Two of these walls enclose a tracked robot's 200 mm middle bay (four a year, dry and dusty), with waist and lift drives inside and track gear outside. Positions are s/h, mm behind/above the wheel axle, whose M6 is at 0/0: M5 pairs ±22 at track shafts 145/17 (tilted 3°), 480/-23, 640/-23, 865/17 (8 mm take-up) and at pivots 492/100 and 780/-5 (171 N m, encoders outside); four M4 on 40 mm, 45° off the pivot, at servos 492/25 and 706/8; M6 stop bars at 704/-57, 730/55, 400/128. Gear plates run from pivot to servo, with M5 at 20 and 56 by ±21 and pins at 513/115, 471/14, 791/-28 and 699/31; M5 ±35 at 360/-4 holds a servo bed; M4 pairs sit ±24 at -24/22, 218/143, 570/-32, 45/79 (the last two pairs screw from the bay into M4 press nuts on this wall's track side), ±45 at 660/67 and 660/108, ±11 upright at 824/17, ±15 upright at 445/174 for cables, and singly at 430/143, 600/143, 840/143.

Nearly everything on this wall is located by a hole, so a flat laser-cut sheet suits it. I use 2 mm S235: it takes screw and pin loads in a thin wall, and powder coat protects it.

Both walls carry both sets of drive holes, so one cut shape serves left and right. The gear plates' 4.5 mm pin holes are drilled, not lasered, because the pins carry the joint torque. Round 22 mm openings at the pivots let an encoder see the shaft's end.

The rear track shaft gets slots with 8 mm of travel. The lower edge dips to h = -71, which leaves 14 mm of steel below the centre of the lowest stop bar. A narrow ear rises above the top edge for the cable tie. Eight windows with 10 mm corners take out steel between the mounts, and some pass cables.

The model, in build123d:

```python
"""Inner plate."""

import math
from build123d import *

TILT = 29  # the base rises toward the rear
STEEL = 2  # chassis sheet, and the aluminium decks and shelves with it
CLEAR = {2.5: 2.9, 3: 3.4, 4: 4.5, 5: 5.5, 6: 6.6}
PRESS_NUT_HOLE = 5.4  # for a self-clinching nut M4
PIN_D = 4.5
L_SIDE = 54
L_CIRCLE = 40  # six M4 in the horn, four in the back
M_WIDTH = 33.5
MODULE = 1.25
GEAR_TEETH = 60
PINION_TEETH = 45
BIG_MODULE = 2
BIG_TEETH = 60
BIG_PINION_TEETH = 15
PINION_MESH = MODULE * (GEAR_TEETH + PINION_TEETH) / 2
GEAR_MESH = MODULE * GEAR_TEETH
BIG_MESH = BIG_MODULE * (BIG_TEETH + BIG_PINION_TEETH) / 2
DECK_H, DECK_FRONT, DECK_REAR = 155, 140, 880
FLANGE, FLANGE_HOLE = 20, 12  # depth of the chassis flanges, and of their screws
RAIL_TOP, RAIL_BOTTOM, PLATE_NOSE, PLATE_TAIL = 48, -42, -62, 910
BELT_PITCH = 20
DRUM_TEETH = 36
SPROCKET = (145, 17)
TRACK_SPAN = DRUM_TEETH * BELT_PITCH
REAR_DRUM = (SPROCKET[0] + TRACK_SPAN, SPROCKET[1])
BELLY = 3  # the rollers stand this far below the drums, so that the tracks turn about them
ROLLERS = [(s, -20 - BELLY) for s in (480, 640)]
TRAIN_ANGLE, WHEEL_SERVO_ANGLE = 3, 111
BLOCK_L = 58
BLOCK_T = 12
BLOCK_HOLES = 22
TAKE_UP = 8  # the rear blocks slide in slots
TENSIONER_GAP = 6
TENSIONER_HOLES = 11
TRAY_HOLES = 24
BED_T = 10
BED_HOLES = 35
GEAR_PLATE_SCREWS = [(x, y) for x in (20, 56) for y in (-21, 21)]
GEAR_PLATE_PINS = [(-15, -21), (86, 21)]
MAGNET_WINDOW = 22
CABLE_WINDOWS = [(200, -22, 315, 118), (330, 44, 445, 112)]
PACK_S = 660
PACK_SHELF_H = 57
PACK_SCREWS = 45
GUARD_H = 120
WAIST_AT, LIFT_AT = (492, 100), (780, -5)
WAIST_SERVO_ANGLE, LIFT_SERVO_ANGLE = 270, 170
WAIST_RANGE = [-90, 45]
TOP_MEMBER, BELLY_MEMBER = (218, DECK_H), (570, -20)
SCANNER_AT = (45, 50)
STOP_D, STOP_DOWN = 16, 82
WAIST_STOP_LEVERS = (238, 85)
BUFFER_D = 24
LEG_W = 66
TIE_HOLE = 15
BUNDLE_AT = (445, 174)
TIE_EAR = (20, 23)


def polar(radius, angle, about=(0, 0)):
    return about[0] + radius * math.cos(math.radians(angle)), about[1] + radius * math.sin(math.radians(angle))


def ring(diameter, count, start=0, about=(0, 0)):
    return [polar(diameter / 2, start + 360 * n / count, about) for n in range(count)]


def swung(points, angle, about):
    """Points of a piece that stands at about, turned by angle."""
    return [polar(y, angle + 90, polar(x, angle, about)) for x, y in points]


def grid(dx, dy, about=(0, 0)):
    """Points at dx and dy to each side of a middle."""
    return [(about[0] + x, about[1] + y) for x in sorted({-dx, dx}) for y in sorted({-dy, dy})]


def drill(points, diameter, plane=Plane.XY, depth=None):
    with Locations(plane), Locations(*points):
        Hole(diameter / 2, depth)


TRACK_SERVO = polar(PINION_MESH + 2 * GEAR_MESH, TRAIN_ANGLE, SPROCKET)
WHEEL_SERVO = polar(PINION_MESH, WHEEL_SERVO_ANGLE)
WAIST_SERVO, LIFT_SERVO = polar(BIG_MESH, WAIST_SERVO_ANGLE, WAIST_AT), polar(BIG_MESH, LIFT_SERVO_ANGLE, LIFT_AT)
TRACK_BED, WHEEL_BED = [(s, h - L_SIDE / 2) for s, h in (TRACK_SERVO, WHEEL_SERVO)]
BED_SCREWS = grid(BED_HOLES, 0, (TRACK_BED[0], TRACK_BED[1] - BED_T / 2))
EAR_HOLES = grid(0, TIE_HOLE, BUNDLE_AT)
STOP_AT = polar(LEG_W / 2 + STOP_D / 2, 180 - TILT, polar(STOP_DOWN, 270 - TILT, LIFT_AT))
WAIST_STOPS = [swung([(lever, k * (LEG_W + BUFFER_D) / 2)], 90 + angle, WAIST_AT)[0] for lever, k, angle in zip(WAIST_STOP_LEVERS, (-1, 1), WAIST_RANGE)]
SCANNER_TRAY = (SCANNER_AT[0], SCANNER_AT[1] + M_WIDTH / 2)
TENSIONER = (REAR_DRUM[0] - BLOCK_L / 2 - TENSIONER_GAP - BLOCK_T / 2, REAR_DRUM[1])
INNER_DECK_SCREWS = [(s, DECK_H - FLANGE_HOLE) for s in (430, 600, 840)]
GUARD_SCREWS = grid(PACK_SCREWS, 0, (PACK_S, GUARD_H - FLANGE_HOLE))


def tray_screws(tray):
    """The scanner's tray lies on its back."""
    return grid(TRAY_HOLES, 0, (tray[0], tray[1] + (FLANGE_HOLE if tray == SCANNER_TRAY else -FLANGE_HOLE)))


def pack_shelf_screws(inner):
    """The shelf's inner flange stands up, its outer one hangs down to the rail."""
    return grid(PACK_SCREWS, 0, (PACK_S, PACK_SHELF_H + 10 if inner else RAIL_TOP - 7))


def gear_plate_holes(points):
    """In the inner plate, for waist and lift. A gear plate faces the middle of the bay, which turns its y over."""
    return [swung([(x, -y) for x, y in points], line, at) for at, line in ((WAIST_AT, WAIST_SERVO_ANGLE), (LIFT_AT, LIFT_SERVO_ANGLE))]


def track_holes():
    """What both side plates of a track module have in common."""
    drill([*ring(2 * BLOCK_HOLES, 2, TRAIN_ANGLE, SPROCKET), *[p for at in ROLLERS for p in grid(BLOCK_HOLES, 0, at)]], CLEAR[5])
    drill(BED_SCREWS, CLEAR[5])
    drill([*tray_screws(WHEEL_BED), *grid(0, TENSIONER_HOLES, TENSIONER)], CLEAR[4])


nose_top, top, keel, ear = WHEEL_BED[1] - 1, DECK_H - STEEL, STOP_AT[1] - 14, SCANNER_TRAY[1] + FLANGE
windows = [(22, -6, 100, 56), (130, 50, 185, 108), *CABLE_WINDOWS, (408, -22, 442, 28), (535, 0, 660, 48), (535, 64, 596, 128), (724, 80, 870, 128)]
with BuildPart() as plate:
    with BuildSketch() as outline:
        Polygon((PLATE_NOSE, -8), (-30, -20), (80, -20), (125, RAIL_BOTTOM), (650, RAIL_BOTTOM), (685, keel), (725, keel), (760, RAIL_BOTTOM), (PLATE_TAIL - 40, RAIL_BOTTOM),
                (PLATE_TAIL, -8), (PLATE_TAIL, RAIL_TOP), (DECK_REAR, top), (DECK_FRONT + 10, top), (110, ear), (8, ear), (8, nose_top), (PLATE_NOSE, nose_top), align=None)
        with Locations(BUNDLE_AT):
            Rectangle(TIE_EAR[0], 2 * TIE_EAR[1])
        fillet(outline.vertices(), 5)
        for s0, h0, s1, h1 in windows:
            with Locations(((s0 + s1) / 2, (h0 + h1) / 2)):
                RectangleRounded(s1 - s0, h1 - h0, 10, mode=Mode.SUBTRACT)
        with Locations(*grid(BLOCK_HOLES, 0, REAR_DRUM)):
            SlotCenterToCenter(TAKE_UP, CLEAR[5], mode=Mode.SUBTRACT)
    extrude(amount=STEEL)
    track_holes()
    for pivot_at, servo_at, line in ((WAIST_AT, WAIST_SERVO, WAIST_SERVO_ANGLE), (LIFT_AT, LIFT_SERVO, LIFT_SERVO_ANGLE)):
        drill(grid(BLOCK_HOLES, 0, pivot_at), CLEAR[5])
        drill([pivot_at], MAGNET_WINDOW)
        drill(ring(L_CIRCLE, 4, line + 45, servo_at), CLEAR[4])
    drill(sum(gear_plate_holes(GEAR_PLATE_SCREWS), []), CLEAR[5])
    drill(sum(gear_plate_holes(GEAR_PLATE_PINS), []), PIN_D)
    drill([*pack_shelf_screws(True), *GUARD_SCREWS, *tray_screws(TOP_MEMBER), *INNER_DECK_SCREWS, *EAR_HOLES], CLEAR[4])
    drill([*tray_screws(BELLY_MEMBER), *tray_screws(SCANNER_TRAY)], PRESS_NUT_HOLE)
    drill([(0, 0), STOP_AT, *WAIST_STOPS], CLEAR[6])

result = plate.part
```
